- Links a monitor to its post: it swings on the post, and the monitor's head pans on its far end.
- Datum: the swing axis, vertical. The pan axis is parallel, 255 mm away.
- Swing end: turns on a fixed 20 mm journal, in a plain bush 23 mm outside and 20 mm long.
- Pan end: an M8 screw comes from above, reaches 18.5 mm deep and is tightened to 25 N m.
- Friction washers, 37 mm across, bear on both faces at the swing end and on the top at the pan end.
- Stops: fixed 8 mm pins, 24 mm from each axis, reach 3 mm in, 0.8 mm of it chamfer: from below at the swing, from above at the pan. Travel is 120 degrees each. Seen from above, and counted anticlockwise from the direction that leads from the swing axis to the pan axis, the swing pin runs from -149 to -29 degrees about its axis, and the pan pin from 121 to 241 about its own.
- Load: 42 N, up to 90 mm beyond the pan axis; 85 N sideways at the pan axis.
- An M4 cable clip goes underneath, about midway.
- 100 a year.

Stops, bush seat and thread all have to sit true to two parallel axes, so I mill the arm from 6061 bar in two set-ups. A casting would need the same machining, and 100 a year doesn't repay its pattern.

The stops size the ends. Their curved slots are 9 mm wide and lie outside the washers, from 19.5 to 28.5 mm radius. An end 64 mm across leaves 3.5 mm of wall outside them. The slots are 4.5 mm deep for pins that reach in 3. A sideways push of 85 N puts about 900 N on the swing pin; over the 2.2 mm clear of its chamfer that is 51 MPa on the slot's end.

A height of 24 mm holds the whole 20 mm bush and 18.5 mm of M8 thread, over twice the screw's diameter.

Between the ends the arm narrows to 30 mm. There 42 N on a lever of 300 mm gives 12.6 N m on 2,880 mm³: 4.4 MPa. Fillets of 30 mm lead into the ends. Edges are chamfered 0.5 mm, and the arm is anodised.

CAD program (OpenSCAD, mm):

```openscad
// Arm.

$fn = 192;
eps = 0.01;

CORE_4 = 3.3;  // tap drill
EDGE_BREAK = 0.5;
ARM_L = 255;
ARM_W = 64;
ARM_WAIST = 30;
ARM_H = 24;
ARM_ANGLE = 219;
ARM_FILLET = 30;
SWING = [-10, 110];
PAN = [-110, 10];
BUSH_D = 23;
STOP_R = 24;
STOP_D = 8;
STOP_PLAY = 1;
STOP_DEEP = 4.5;
SWING_PIN = 180;
PAN_PIN = 90;
CLIP_AT = [130, 7];
SMALL_TAP = 9;
SMALL_DRILL = 12;

// Centres of the fillets between the round ends and the waist
fillet_y = ARM_WAIST / 2 + ARM_FILLET;
fillet_x = sqrt(pow(ARM_W / 2 + ARM_FILLET, 2) - pow(fillet_y, 2));

// A hole up from the underside.
module drill(point, d, depth) {
    translate([point[0], point[1], -eps])
        cylinder(d = d, h = depth + eps);
}

// A cut right through, round or long, that breaks its edges at both faces.
module flared_cut(points, r) {
    flare = EDGE_BREAK + eps;
    hull()
        for (p = points)
            translate([p[0], p[1], -eps])
                cylinder(r = r, h = ARM_H + 2 * eps);
    hull()
        for (p = points)
            translate([p[0], p[1], -eps])
                cylinder(r1 = r + flare, r2 = r, h = flare);
    hull()
        for (p = points)
            translate([p[0], p[1], ARM_H - EDGE_BREAK])
                cylinder(r1 = r, r2 = r + flare, h = flare);
}

// The curved slot in which a stop pin runs from one angle to another about (x, 0).
module stop_slot(x, radius, start, end, depth, pin = STOP_D) {
    spare = (STOP_PLAY / 2 / radius) * 180 / PI;
    width = pin + STOP_PLAY;
    translate([x, 0, 0]) {
        rotate([0, 0, start + spare])
            rotate_extrude(angle = end - start - 2 * spare)
                translate([radius - width / 2, 0])
                    square([width, depth]);
        for (a = [start + spare, end - spare])
            rotate([0, 0, a])
                translate([radius, 0, 0])
                    cylinder(d = width, h = depth);
    }
}

module round_end() {
    hull() {
        cylinder(r = ARM_W / 2 - EDGE_BREAK, h = ARM_H);
        translate([0, 0, EDGE_BREAK])
            cylinder(r = ARM_W / 2, h = ARM_H - 2 * EDGE_BREAK);
    }
}

module waist() {
    difference() {
        linear_extrude(ARM_H)
            polygon([
                [0, 0],
                [fillet_x, -fillet_y],
                [ARM_L - fillet_x, -fillet_y],
                [ARM_L, 0],
                [ARM_L - fillet_x, fillet_y],
                [fillet_x, fillet_y]
            ]);
        for (side = [-1, 1])
            flared_cut([[fillet_x, side * fillet_y],
                        [ARM_L - fillet_x, side * fillet_y]], ARM_FILLET);
    }
}

module arm() {
    swing = SWING_PIN - ARM_ANGLE;
    pan = PAN_PIN - ARM_ANGLE;
    difference() {
        union() {
            for (x = [0, ARM_L])
                translate([x, 0, 0])
                    round_end();
            waist();
        }
        flared_cut([[0, 0]], BUSH_D / 2);
        drill([ARM_L, 0], 8, ARM_H + eps);
        drill(CLIP_AT, CORE_4, SMALL_DRILL);
        drill(CLIP_AT, 4, SMALL_TAP);

        // The stop slots of the swing, under the arm, and of the pan, on top of it
        translate([0, 0, -eps])
            stop_slot(0, STOP_R, swing - SWING[1], swing - SWING[0], STOP_DEEP + eps);
        translate([0, 0, ARM_H - STOP_DEEP])
            stop_slot(ARM_L, STOP_R, pan + PAN[0], pan + PAN[1], STOP_DEEP + eps);
    }
}

arm();
```
